Ultrasonic range modules look out through the moulded skirt of an indoor robot. Each needs a mount that also finishes the hole neatly.

- The module has two round cans, 16 mm across and 22 mm apart, on a board 44 x 18 mm. The cans stand 12.5 mm above the board's face.
- The skirt's wall is 4 mm thick, with some scatter from moulding. It has two parallel holes of 18.5 mm, 22 mm apart.
- The skirt is curved. Of a robot's three mounts, one sits in front, where the skirt is nearly flat. The other two sit at the left and right, where it bends away along the line of the holes with a radius of about 170 mm.
- The module comes from inside, the mount from outside. Neither is removed later.
- The cans' faces should sit slightly below the visible rim, so that a passing bag doesn't strike them, and sound must leave freely.
- The mount should look black against the white skirt. It carries only the module's 9 g.
- We need 180 a year.

Nothing here carries load, so fit and looks decide. At 180 a year I print it in PA12 powder and paint it black, which needs no mould.

Two 24 mm rings at 22 mm pitch overlap and become one piece, so both cans stay aligned. The rings cover the edge of each 18.5 mm hole by 2.75 mm. Behind them, two sleeves of 18.3 mm enter the holes with 0.2 mm for adhesive. Their 16.3 mm bores take the cans with 0.3 mm to spare and leave a 1 mm wall.

The sleeves are 11 mm long, well past the 4 mm wall. The module's board is glued against their ends, so its depth depends on this part alone and not on the moulded wall. The cans then end 1.5 mm in front of the skirt. The ring stands 3 mm proud, which leaves them 1.5 mm below its rim.

A flat back does for the front mount, but at the skirt's sides it misses the neat finish. The pair reaches 23 mm from its middle, where the skirt has fallen back by 23² / (2 x 170) = 1.6 mm, so a gap of that height shows under each end. The side mounts' rings therefore reach 2 mm further back and are cut there to the skirt's radius of 170 mm. Both ends are alike, so one version serves left and right. Its rim stays level: it stands 3 mm proud in the middle and 4.6 mm at the ends, and the cans stay 1.5 mm below it. Above and below, the skirt falls back by only about 0.3 mm under the rings, which the adhesive fills.

The program builds the side mount, 120 a year. With RING_BACK at 0 it builds the front one with its flat back, 60 a year. The sleeves are the same on both.

CAD program (build123d, mm):

```python
"""Sonar bezel. Two rings in one, whose sleeves are bonded in the skirt."""

from build123d import *

SONAR_PITCH, SONAR_D, SONAR_SLEEVE, SONAR_RING, SONAR_RISE, SONAR_DEPTH = 22, 16, 18.5, 24, 3, 11
RING_BACK, SKIRT_R = 2, 170  # at the robot's sides the rings reach back, and are cut to the skirt's bend; 0 gives the front mount's flat back
Y, Z = Vector(0, 1, 0), Vector(0, 0, 1)
CUT = Mode.SUBTRACT
FAR = 500


def rod(d, at, along, length):
    return Solid.make_cylinder(d / 2, length, Plane(origin=at, z_dir=along))


def holes(d, places, z0=-FAR, z1=4 * FAR):
    return [rod(d, (x, y, z0), Z, z1 - z0) for x, y in places]


eyes = [(s * SONAR_PITCH / 2, 0) for s in (1, -1)]
with BuildPart() as part:
    with BuildSketch(Plane.XY.offset(-RING_BACK)):
        with Locations(*eyes):
            Circle(SONAR_RING / 2)
    extrude(amount=RING_BACK + SONAR_RISE)
    if RING_BACK:
        add(rod(2 * SKIRT_R, (0, -FAR, -SKIRT_R), Y, 2 * FAR), mode=CUT)  # the skirt's outer face
    add(holes(SONAR_SLEEVE - 0.2, eyes, -SONAR_DEPTH, 0))
    add(holes(SONAR_D + 0.3, eyes), mode=CUT)

result = part.part
```
